- Design the catch that a toggle latch pulls on. It is screwed to a removable cover by two M4 screws with 8 mm heads, 30 mm apart.
- Datum: the line through the screws, on the cover's face. "Ahead" is towards the latch's other half, which begins 15.6 mm ahead.
- A round bar, 2 mm thick and straight for 16.7 mm, must seat with its centre 6.2 mm ahead and 4.0 mm up.
- The bar comes down loosely behind the seat, by 5 mm, or by only 3 mm if the cover stands off. It is then drawn ahead, and must find the seat by itself and not ride off upwards.
- Pull on the seated bar: up to 325 N, within 6 degrees of straight ahead.
- Workshop air, some damp.
- 300,000 a year.

The bar arrives low and behind, so the hook opens backwards and its lower side guides the bar up. One strip of 1.5 mm DC01 does this, made in a progressive die and zinc plated.

The strip is 39 × 9 mm with round ends and 4.3 mm holes. From its front edge a 16 mm wide tongue, matched to the bar's straight length, rises as a 55 degree ramp and curls back through 100 degrees. The curl's inside radius is 1.1 mm, just over the bar's.

The tip reaches only 1.2 mm behind the seat's centre, so a bar landing 3 mm behind it still drops clear. The tip also slopes upwards, which leaves a mouth 4.3 mm high.

The tongue's root has inside corners of 0.75 mm radius, and the bend starts where they end, so that it doesn't tear them. At that root, 325 N gives 325 × 3.3 / 6 = 179 MPa in bending and 14 MPa in direct pull. Soft strip yields near 200 MPa, so the low seat matters, and the hook needs a proof test.

The model, in CadQuery:

```python
"""Keeper. The cover's face is z = 0 and ahead is +Y; the origin lies 21 mm ahead of the line through the screws."""

import math

import cadquery as cq

T = 1.5  # mild steel strip
CORNER_R = 0.75  # inside corners at the tongue's root
FIX_D = 4.3  # clearance hole for an M4 screw
KEEPER_PITCH, KEEPER_W = 30, 9
KEEPER_Y = -21  # the line through the screws
HOOK_W, HOOK_CORNER_R = 16, 2.5
RAMP_ANGLE, RAMP_BEND_R, RAMP_L = 55, 1, 1.8
CURL_ANGLE, CURL_R, TIP_L = 100, 1.1, 1.8
RAMP_Y = KEEPER_Y + KEEPER_W / 2 + CORNER_R

tip_angle = RAMP_ANGLE + CURL_ANGLE


def bend_point(centre, radius, angle, along=0):
    """Point of a bend where the strip runs at angle, moved along its tangent."""
    a = math.radians(angle)
    return (
        centre[0] + radius * math.sin(a) + along * math.cos(a),
        centre[1] - radius * math.cos(a) + along * math.sin(a),
    )


# ramp and curl
foot = (RAMP_Y, T + RAMP_BEND_R)
curl = bend_point(foot, RAMP_BEND_R - CURL_R, RAMP_ANGLE, RAMP_L)
end = bend_point(curl, CURL_R + T / 2, tip_angle, TIP_L)
foot_mid, curl_mid = RAMP_ANGLE / 2, RAMP_ANGLE + CURL_ANGLE / 2
hook = (
    cq.Workplane("YZ")
    .moveTo(RAMP_Y, 0)
    .threePointArc(
        bend_point(foot, RAMP_BEND_R + T, foot_mid),
        bend_point(foot, RAMP_BEND_R + T, RAMP_ANGLE),
    )
    .lineTo(*bend_point(curl, CURL_R + T, RAMP_ANGLE))
    .threePointArc(
        bend_point(curl, CURL_R + T, curl_mid),
        bend_point(curl, CURL_R + T, tip_angle),
    )
    .lineTo(*bend_point(curl, CURL_R + T, tip_angle, TIP_L))
    .lineTo(*bend_point(curl, CURL_R, tip_angle, TIP_L))
    .lineTo(*bend_point(curl, CURL_R, tip_angle))
    .threePointArc(
        bend_point(curl, CURL_R, curl_mid),
        bend_point(curl, CURL_R, RAMP_ANGLE),
    )
    .lineTo(*bend_point(foot, RAMP_BEND_R, RAMP_ANGLE))
    .threePointArc(bend_point(foot, RAMP_BEND_R, foot_mid), (RAMP_Y, T))
    .close()
    .extrude(HOOK_W / 2, both=True)
)

# round corners of the tip
tip_plane = cq.Plane(
    origin=(0, end[0], end[1]),
    xDir=(1, 0, 0),
    normal=(0, -math.sin(math.radians(tip_angle)), math.cos(math.radians(tip_angle))),
)
tip_round = (
    cq.Workplane(tip_plane)
    .center(0, -HOOK_CORNER_R)
    .slot2D(HOOK_W, 2 * HOOK_CORNER_R)
    .extrude(T, both=True)
)
tip_corners = (
    cq.Workplane(tip_plane)
    .rect(HOOK_W, 2 * HOOK_CORNER_R)
    .extrude(T, both=True)
    .cut(tip_round)
)
hook = hook.cut(tip_corners)

# strip with its fixing holes, and the root of the tongue
strip = (
    cq.Workplane("XY")
    .center(0, KEEPER_Y)
    .slot2D(KEEPER_PITCH + KEEPER_W, KEEPER_W)
    .pushPoints([(-KEEPER_PITCH / 2, 0), (KEEPER_PITCH / 2, 0)])
    .circle(FIX_D / 2)
    .extrude(T)
)
root_corners = (
    cq.Workplane("XY")
    .pushPoints([(-HOOK_W / 2 - CORNER_R, RAMP_Y), (HOOK_W / 2 + CORNER_R, RAMP_Y)])
    .circle(CORNER_R)
    .extrude(T)
)
root = (
    cq.Workplane("XY")
    .center(0, RAMP_Y - CORNER_R)
    .rect(HOOK_W + 2 * CORNER_R, 2 * CORNER_R)
    .extrude(T)
    .cut(root_corners)
)

result = strip.union(root).union(hook)
```
